At the tip of a high-voltage plug, a cable's conductor has to be joined to a contact spring. Design the metal piece between them. The datum is the front end of the plug's plastic stem.

The stem is 11 mm across, with an 8 mm counterbore 9 mm deep in its tip. A 2.9 mm hole enters from the side, 4 mm behind the datum. The 0.5 mm² conductor arrives from behind on the axis, in a crimped end sleeve less than 2.5 mm across. In front, a coil spring of 0.7 mm wire, 7 mm outside, must hold on by itself yet be replaceable.

An M2.5 x 6 set screw is available for the side hole; it must not stand out of the stem. The current is at most 5 mA at 7 kV AC. The spring is pressed back by 3 to 5 mm each time the plug goes in. The piece must not come out when the plug is pulled. Allow for 3,000 a year.

One screw can do two jobs here: clamp the conductor and keep the piece in the stem. I turn it from C360 brass, cross drill and tap it, and tin it for a lasting contact.

The body is 7.9 mm across and 9 mm long, so it fills the counterbore with 0.05 mm of play all round. A 2.7 mm hole, 7 mm deep from behind, takes the conductor in its end sleeve.

The M2.5 thread enters 4 mm behind the front and has 2.6 mm of brass, about one screw diameter. With the conductor squeezed to 0.8 mm, the 6 mm screw still stands 1.5 mm out of the body. It sits in the stem's side hole as a pin and ends just below the stem's surface.

The nose is 5 mm long and 5.85 mm across. The spring's bore is 5.6 mm, so its end coils open by 0.25 mm and grip. The spring twists on and off without tools, and the body's front face takes its thrust.

The part in OpenSCAD (millimetres):

```openscad
// Ferrule.

$fn = 96;

EDGE_R = 0.4;
BOND = 0.05;
FERRULE_D = 8;
FERRULE_LENGTH = 9;
CONDUCTOR_HOLE = 2.7;
CONDUCTOR_DEPTH = 7;
SET_SCREW_D = 2.5;
NOSE_LENGTH = 5;
SET_SCREW_BACK = 4;
SPRING_D = 7;
SPRING_WIRE = 0.7;
NOSE_D = SPRING_D - 2 * SPRING_WIRE + 0.25;  // the spring's end coils open to grip the ferrule's nose
eps = 0.01;

module body() {
    r = FERRULE_D / 2 - BOND;
    nose_r = NOSE_D / 2;
    rotate_extrude()
        polygon([
            [0, -FERRULE_LENGTH],
            [r - EDGE_R, -FERRULE_LENGTH],
            [r, -FERRULE_LENGTH + EDGE_R],
            [r, 0],
            [nose_r, 0],
            [nose_r, NOSE_LENGTH - EDGE_R],
            [nose_r - EDGE_R, NOSE_LENGTH],
            [0, NOSE_LENGTH]
        ]);
}

module ferrule() {
    difference() {
        body();
        // conductor hole
        translate([0, 0, -FERRULE_LENGTH - eps])
            cylinder(d = CONDUCTOR_HOLE, h = CONDUCTOR_DEPTH + eps);
        // set screw hole, from the side into the conductor hole
        translate([0, 0, -SET_SCREW_BACK])
            rotate([0, 90, 0])
                cylinder(d = SET_SCREW_D, h = FERRULE_D / 2);
    }
}

ferrule();
```
